This plate closes the free end of a ball screw drive: it holds the floating bearing and stops the moving table. Datum: the screw's axis.

- Bearing: 608, 22 mm outside, 7 mm wide. Its outer ring must be free to move along the axis. A circlip and the screw's end stand up to 3 mm beyond it.
- Two fixed posts, inner faces 220 mm apart, have M5 clearance holes at heights -3 and 32.
- The bed lies 33 mm below, a cover 93 mm above.
- The table's striking face reaches from 22 mm below to 75 above the axis: 58 mm either side up to 15 above, and 89 mm either side from there on.
- Two rubber buffers, 20 mm across with M6 x 10 studs, are to be carried.
- Stalled drive: 1080 N on the buffers together.
- Yearly need: 10.

A plate 220 mm wide fits between the posts and takes their screws in its ends. It reaches from 17 mm below the axis to 65 mm above and has a 150 x 36 mm window in its upper part.

The bearing's seat is 22 mm across and 8 mm deep, which gives the ring 1 mm to float. Behind it a 16 mm bore, 12 mm deep in all, takes the circlip and the screw's end. The buffers sit 45 mm either side, where the table's face meets them fully.

With 540 N on each buffer, 65 mm in from the posts, the lower bar carries 35 N m. At the bearing seat about 730 mm³ of section modulus remain, so the stress is 48 MPa. That suits 6061-T6 at 15.88 mm; the seat is bored with the plate still clamped for milling.

CAD program (CadQuery, mm):

```python
"""Shuttle front plate. Lies on the face that looks at the table: z is the screw's axis, and +y is up in the machine."""

import cadquery as cq

T16 = 15.88
PITCH = {3: 0.5, 4: 0.7, 5: 0.8, 6: 1, 8: 1.25, 12: 1.75}
CORE = {3: 2.5, 4: 3.3, 5: 4.2, 6: 5, 8: 6.8, 12: 10.2}
TAP_DEPTH = {3: 8, 4: 12, 5: 14, 6: 16, 8: 20}
LEAD_IN = 0.5
MILL_RADIUS = 8.5  # inside corners of windows
FLOATING_BEARING = (8, 22, 7)
BUFFER_X = (-45, 45)
FRONT_PLATE, FRONT_PLATE_SCREWS = 220, (-3, 32)


def block(x, y, z):
    """A box between limits."""
    return cq.Workplane("XY", origin=(x[0], y[0], z[0])).box(
        x[1] - x[0], y[1] - y[0], z[1] - z[0], centered=False
    )


def tap(m, face, points, inward):
    """Metric coarse threads, blind with three pitches of core hole beyond."""
    holes = face.pushPoints(points)
    thread = holes.circle(m / 2).extrude(inward * TAP_DEPTH[m])
    core = holes.circle(CORE[m] / 2).extrude(inward * (TAP_DEPTH[m] + 3 * PITCH[m]))
    return thread.union(core)


def floating_seat(room=1):
    """Its plate is screwed tight with the nut run up to it."""
    r, depth = FLOATING_BEARING[1] / 2, FLOATING_BEARING[2] + room  # H7
    return (
        cq.Workplane("XZ")
        .polyline([
            (0, 0), (r + LEAD_IN, 0), (r, LEAD_IN), (r, depth),
            (16 / 2, depth), (16 / 2, 12), (0, 12),
        ])
        .close()
        .revolve(360, (0, 0, 0), (0, 1, 0))
    )


window = block((-75, 75), (19, 55), (0, T16)).edges("|Z").fillet(MILL_RADIUS)
buffer_holes = (
    cq.Workplane("XY")
    .pushPoints([(x, 0) for x in BUFFER_X])
    .circle(6 / 2)
    .extrude(T16)
)

plate = (
    block((-FRONT_PLATE / 2, FRONT_PLATE / 2), (-17, 65), (0, T16))
    .cut(window)
    .cut(floating_seat())
    .cut(buffer_holes)
)
for side in (-1, 1):
    face = cq.Workplane("YZ", origin=(side * FRONT_PLATE / 2, 0, T16 / 2))
    plate = plate.cut(tap(5, face, [(y, 0) for y in FRONT_PLATE_SCREWS], -side))

result = plate
```
